The transformer's ratio is set by a knob that must be lifted 6 mm before it turns. A spring in the knob pushes it back down. What's missing is the piece on the shaft's end that holds the spring's upper end and stops the lift.

Measure from the shaft's end face, 13.95 in diameter with an M6 thread 12 deep.
- The knob has a round well, 25 wide. Its floor lies at -6 when the knob is down, and its mouth at +16. The shaft passes through a 14.2 hole in the floor.
- The spring stands on that floor: 22 outside, 19 inside. It gives 17 N at a length of 18, which we want with the knob down, and 27 N at 12.

At full lift the floor must meet a firm stop. The well is open to rain, from -25 to 40 °C, for 25 years. One per unit, 1,000 a year.

Two jobs set two heights. The stop belongs at the shaft's end face, since the well's floor arrives there after 6 mm. The spring's seat belongs at 18 - 6 = 12 above it.

A flanged plug does both, turned from stainless bar because rain gets into the well. The plug is 18 in diameter. It guides the spring with 0.5 a side, and its foot overlaps the 14.2 hole by 1.9 all round, so the floor lands on metal. The flange is 24.5 x 3: wide enough for the whole 22 mm spring, and still free in the 25 mm well.

The total height is 15, which keeps the top 1 below the well's mouth. One M6 countersunk screw holds the plug on the shaft. Its head sinks into a 90° seat, 13.4 wide, so nothing stands out of the knob.

The part in FreeCAD (millimetres):

```python
"""Spring retainer."""

import FreeCAD as App
import Part
from FreeCAD import Vector

CLEAR = {4: 4.5, 5: 5.5, 6: 6.6, 8: 9, 10: 11, 12: 13, 16: 17.5, 20: 21}
SUNK_HEAD = 2.24
RETAINER_D, RETAINER_SPIGOT_D, RETAINER_H, RETAINER_T, RETAINER_MOUTH = 24.5, 18, 15, 3, SUNK_HEAD * 6

spigot = Part.makeCylinder(RETAINER_SPIGOT_D / 2, RETAINER_H)
flange = Part.makeCylinder(RETAINER_D / 2, RETAINER_T, Vector(0, 0, RETAINER_H - RETAINER_T))
retainer = spigot.fuse(flange).removeSplitter()

# 90 degree countersink: as deep to its tip as its mouth radius
bore = Part.makeCylinder(CLEAR[6] / 2, RETAINER_H)
sink = Part.makeCone(RETAINER_MOUTH / 2, 0, RETAINER_MOUTH / 2, Vector(0, 0, RETAINER_H), Vector(0, 0, -1))
retainer = retainer.cut(bore).cut(sink).removeSplitter()

result = retainer
Part.show(result)
```
